Air at up to 8 bar, first on one side and then on the other, must not pass the fixed divider of a vane motor. This part seals it all round, greased for life. The divider's core is a 28 degree sector, 12.2 mm thick, from a flat nose 10 mm off the axis to radius 19.4. Measured from the same axis and mid-plane, the chamber has floors at ±7.5 mm and a wall at radius 21, with corners rounded to 2.5 mm. On the inside an 18 mm hub turns through 270 degrees against the seal. Two 2 mm dowels pass through core and floors at radii 13.8 and 17, on the centre line. Friction must stay low, because the motor has to start at 2.5 bar. 1,500 are made a year.

Pressure comes from both sides, so I use two lips that lean apart, each toward the air it holds. Pressure then presses the lip harder on the wall, and with no pressure it rubs lightly: I estimate 0.1 N for each mm, and 0.6 at 6 bar.

The lips' edges are 5.2 mm apart, about 0.6 mm thick, and stand 0.3 mm beyond floors, wall and hub. They run in one closed loop. It follows the chamber's rounded corners, and is mitred where the floors meet the hub.

The material is TPU of 85 Shore A, moulded over the core, which holds it in shape and keeps it from shrinking. The mould parts along the 1.6 mm groove between the lips, so no seam crosses a sealing edge. The dowels come up in that groove as well. Their holes are wider than it and take a little off the lips' roots.

CAD program (CadQuery, mm):

```python
"""Divider seal. A double lip in a closed loop round the divider, mitred where the turning hub meets the floors."""

import math
import cadquery as cq

FINE_DRAFT = 0.6
CHAMBER_D, CHAMBER_W, CHAMBER_R, HUB_D = 42, 15, 2.5, 18  # CHAMBER_R: its corners; those of the seals lead them in
CORE_W, CORE_R, CORE_CORNER, BLADE_T = 12.2, 19.4, 1.1, 4.5
SQUEEZE, LIP_X, LIP_H, LIP_GAP, SEAL_W, SEAL_T = 0.3, 2.6, 1, 1.6, 3.4, 2.1  # LIP_X: its edge, from the middle
LIP = [(LIP_GAP / 2, LIP_H), (LIP_X, 0), (LIP_X + 0.3, 0.55), (SEAL_W / 2, LIP_H + 0.2), (SEAL_W / 2, SEAL_T)]  # across, and depth under its edge
WEDGE_ANGLE = 28
WEDGE_NOSE = 10
WEDGE_PINS = (13.8, 17)
WEDGE_PIN_D = 2
WEDGE_BORE = WEDGE_PIN_D + 0.1


def circle_of(radius, angles):
    return [(radius * math.cos(math.radians(a)), radius * math.sin(math.radians(a))) for a in angles]


WEDGE_HOLES = [(0, r) for r in WEDGE_PINS]

LIP_HALF, LIP_REACH = CHAMBER_W / 2 + SQUEEZE, math.sqrt((CHAMBER_D / 2 + SQUEEZE) ** 2 - LIP_X**2)
LIP_SECTION = [*LIP, *[(-x, depth) for x, depth in LIP[::-1]]]


def lips(start):
    """The double lip along +y from start: out over one floor, across the chamber's wall, and back over the other."""
    radius = CHAMBER_R + SQUEEZE
    path = (
        cq.Workplane("YZ")
        .moveTo(start, LIP_HALF)
        .lineTo(LIP_REACH - radius, LIP_HALF)
        .tangentArcPoint((LIP_REACH, LIP_HALF - radius), relative=False)
        .lineTo(LIP_REACH, radius - LIP_HALF)
        .tangentArcPoint((LIP_REACH - radius, -LIP_HALF), relative=False)
        .lineTo(start, -LIP_HALF)
    )
    return (
        cq.Workplane("XZ", origin=(0, start, 0))
        .polyline([(x, LIP_HALF - depth) for x, depth in LIP_SECTION])
        .close()
        .sweep(path)
    )


def wedge_bores(length):
    """The two dowel holes, from the divider's middle toward +z."""
    return cq.Workplane("XY").pushPoints(WEDGE_HOLES).circle(WEDGE_BORE / 2).extrude(length, taper=-FINE_DRAFT)


def make_divider():
    right, middle, left = circle_of(CORE_R, (90 - WEDGE_ANGLE / 2, 90, 90 + WEDGE_ANGLE / 2))
    nose_x = WEDGE_NOSE * math.tan(math.radians(WEDGE_ANGLE / 2))
    return (
        cq.Workplane("XY")
        .moveTo(-nose_x, WEDGE_NOSE)
        .lineTo(nose_x, WEDGE_NOSE)
        .lineTo(*right)
        .threePointArc(middle, left)
        .close()
        .extrude(CORE_W / 2, taper=FINE_DRAFT)
        .faces(">Z")
        .edges(">Y")  # the edge that lies in the chamber's corner
        .fillet(CORE_CORNER)
        .mirror("XY", union=True)
    )


nose = math.sqrt((HUB_D / 2 - SQUEEZE) ** 2 - LIP_X**2)
across = (
    cq.Workplane("XY")
    .workplane(offset=-LIP_HALF)
    .polyline([(x, nose + depth) for x, depth in LIP_SECTION])
    .close()
    .extrude(2 * LIP_HALF)
)
mitre = (
    cq.Workplane("YZ")
    .workplane(offset=-BLADE_T)
    .polyline([(nose - 1, LIP_HALF + 1), (nose - 1, -LIP_HALF - 1), (nose + LIP_HALF, 0)])
    .close()
    .extrude(2 * BLADE_T)
)
bores = wedge_bores(LIP_HALF)
seal = (
    lips(nose)
    .cut(mitre)
    .union(across.intersect(mitre))
    .cut(make_divider())
    .cut(bores)
    .cut(bores.mirror("XY"))
)

result = seal
```
